- Job: close the underside of a foam-filled oval lid, centre the lid on its dish, and return condensed steam to the food.
- Heights are from the dish's rim, up positive; ovals share the lid's centre.
- The dish's mouth is 356.2 × 256.2 mm inside, with a 4.4 mm radius at the top. Fixed grips at the dish's two ends reach in to 1 mm outside the lid's rim, with their undersides at +4 mm. A seated lid that shifts further along its length slips under them and catches when lifted.
- Five litres of food stand at −10 mm and must not be touched.
- The lid's upper skin will be rolled round this part's edge, on an oval of 399.8 × 299.8 mm. The rolled sheet supports it at +0.5 mm.
- That upper skin has a hollow whose inner face is at +26 mm in the middle. Foam there must be at least 8 mm thick.
- It meets steam at 100 °C and hand washing.
- Yearly need: 50,000.

Steam and food contact call for stainless 304. At 0.4 mm it carries little heat out to the rim, and a shallow press draw forms it. The upper face lies 0.4 mm square to the underside. Shifted straight up, it would leave only 0.4 × 18 / 25.1 = 0.29 mm on the steep climb inside the step, and press tools cut to it would pinch the sheet there.

A step 354.7 × 254.7 mm reaches 6 mm into the mouth, 4 mm clear of the food. With both corners rounded, the play is about 0.8 mm a side, so the lid meets the liner before its rim can slip under the grips.

Inside the step the sheet climbs steeply to +11.5 mm, then gently to +17 mm in the middle. Condensate tends to run outward down this slope and drip from the step, which lies inside the liner's wall. The flat centre drips straight down.

Two rings, each 1 mm high, break up the broad crown and stiffen it against popping in and out. Below the hollow, 8.6 mm remains for foam. The flat flange ends where the upper skin's fold traps it.

The model, in CadQuery:

```python
"""Lid under skin."""

import cadquery as cq

HALF_LENGTH = 195
HALF_WIDTH = 145
OUTER_T, INNER_T = 0.5, 0.4  # sheet of shell and lid top, and of liner and under skin
RIM = 6
BEAD = 2.2  # each rim is hemmed in a round bead: the body's hangs down, the lid's stands up
HELD = RIM - BEAD / 2  # where the flange inside a hem ends
FOAM = 16
RING_R = 4
LINER = -OUTER_T - FOAM
OVERRUN = 30  # forms run on this far past the sheet
LAND_Z = 34.5
PLUG_PLAY, PLUG_DEPTH, PLUG_R = 0.75, 6, 2.5  # the step that centres the lid
PLUG = LINER - INNER_T - PLUG_PLAY
CEILING = [(-26, -PLUG_DEPTH), (-44, 11.5), (-70, 14), (-73, 15), (-100, 16), (-103, 17)]  # crown with two rings


def oval(grow):
    return HALF_LENGTH + grow, HALF_WIDTH + grow


def drum(grow, bottom, top):
    return cq.Workplane("XY", origin=(0, 0, bottom)).ellipse(*oval(grow)).extrude(top - bottom)


def lofted(rows):
    """A solid through ovals, each a half length, a half width and a height."""
    wires = [
        cq.Wire.makeEllipse(a, b, cq.Vector(0, 0, z), cq.Vector(0, 0, 1), cq.Vector(1, 0, 0))
        for a, b, z in rows
    ]
    return cq.Workplane(obj=cq.Solid.makeLoft(wires, True))


def ring(part, grow, z):
    """The oval edge of that size at that height."""
    start = cq.Vector(HALF_LENGTH + grow, 0, z)
    closed = [e for e in part.edges().vals() if e.IsClosed()]
    return part.newObject([min(closed, key=lambda e: (e.startPoint() - start).Length)])


def ceiling(t):
    """The crown's corners, moved up by t square to the sheet."""
    flat = cq.Vector(0, 1, 0)
    slopes = [cq.Vector(v - z, a - b, 0).normalized() for (a, z), (b, v) in zip(CEILING, CEILING[1:])]
    corners = []
    for (grow, z), m, n in zip(CEILING, [flat, *slopes], [*slopes, flat]):
        move = (m + n) * (t / (1 + m.dot(n)))
        corners.append((grow + move.x, z + move.y))
    return corners


def under_form(t, flange):
    part = (
        drum(PLUG - t, t - PLUG_DEPTH, OUTER_T + t)
        .union(drum(flange, OUTER_T + t, LAND_Z + OVERRUN))
        .cut(lofted([(*oval(grow), z) for grow, z in ceiling(t)]))
    )
    part = ring(part, PLUG, OUTER_T).fillet(PLUG_R + t)
    part = ring(part, PLUG, -PLUG_DEPTH).fillet(PLUG_R - t)
    for (grow, z), more in zip(ceiling(t), 3 * (-t, t)):  # the bends turn up and down by turns
        part = ring(part, grow, z).fillet(RING_R + more)
    return part


result = under_form(0, HELD).cut(under_form(INNER_T, 2 * RIM))
```
